The control console of a tracked manipulator stands on this base, which ties its walls together and holds it to a flat steel deck. Put the datum at the front left corner, x to the rear and y to the right. Sheet-metal panels close the front and back 474 apart; two 8 mm side walls stand on the base with outer faces 917 apart. Screws of M8 enter the deck at (77, 117), (77, 677), (397, 47) and (397, 677). Hoses come up through deck openings of 130 × 220 centred at (82, 437) and 110 × 470 at (397, 337), the first figure along x. A hose block, 60 × 100, sits at (127, 819). An operator may lean on the levers with 500 N, 650 above the base. It gets wet; 60 a year.

Leaning on the levers tips the console with 500 × 0.65 = 325 N m. The screw rows are 320 apart, so a pair holds about 1 kN, which is light work for M8. What matters more is a flat, stiff base to weld the walls to.

I use S235 plate, 8 thick like the side walls, laser cut to 474 × 917. The front and back panels then close against its edges.

The two openings repeat those in the deck, so hoses drop straight through, and their edges are broken by 0.5.

The screw holes are 10 for M8. Welding pulls the base a little, and the extra millimetre lets all four screws find their threads under the deck. With its hoses off, the whole console can be lifted away by undoing them.

The part in FreeCAD (millimetres):

```python
"""Console floor.

x and y count from the middle of the deck: the brief's datum, the front left corner, is at (1023, -547). The underside is at z = 0.
"""

import FreeCAD as App
import Part
from FreeCAD import Vector

CLEAR = {6: 6.6, 8: 9, 10: 11, 12: 13.5, 16: 17.5, 20: 22, 24: 26}  # ISO 273 medium
EDGE_BREAK = 0.5  # ground off the cut edges that a hand meets, before painting
DECK_L = 3000
DECK_W = 1100
HOSE_WAYS = ((1105, -110, 130, 220), (1420, -210, 110, 470))  # x, y, length, width of the openings under the console
CONSOLE_X0 = 1020
CONSOLE_X1 = DECK_L / 2
SHEET_T = 3
CONSOLE_T = 8
CONSOLE_Y0, CONSOLE_Y1 = SHEET_T - DECK_W / 2, 370
FLOOR_SCREWS = ((1100, -430), (1100, 130), (1420, -500), (1420, 130))


def oblong(x0, x1, y0, y1, t, r=0):
    block = Part.makeBox(x1 - x0, y1 - y0, t, Vector(x0, y0, 0))
    if r:
        block = block.makeFillet(r, [e for e in block.Edges if e.BoundBox.ZLength > t / 2])
    return block


def centred(length, width, t, r=0, x=0, y=0):
    return oblong(x - length / 2, x + length / 2, y - width / 2, y + width / 2, t, r)


def holes(piece, d, places, t):
    """Through holes along z."""
    return piece.cut([Part.makeCylinder(d / 2, t + 2, Vector(x, y, -1)) for x, y in places])


def break_edges(piece, t):
    """Chamfers the edges that a plate has so far, at both ends of z."""
    edges = [e for e in piece.Edges if abs(e.CenterOfMass.z - t / 2) > t / 2 - 0.01]
    return piece.makeChamfer(EDGE_BREAK, edges)


plate = oblong(CONSOLE_X0 + SHEET_T, CONSOLE_X1 - SHEET_T, CONSOLE_Y0, CONSOLE_Y1, CONSOLE_T)
for x, y, length, width in HOSE_WAYS:
    plate = plate.cut(centred(length, width, CONSOLE_T, 20, x, y))
plate = break_edges(plate, CONSOLE_T)
plate = holes(plate, CLEAR[8] + 1, FLOOR_SCREWS, CONSOLE_T)

result = plate
Part.show(result)
```
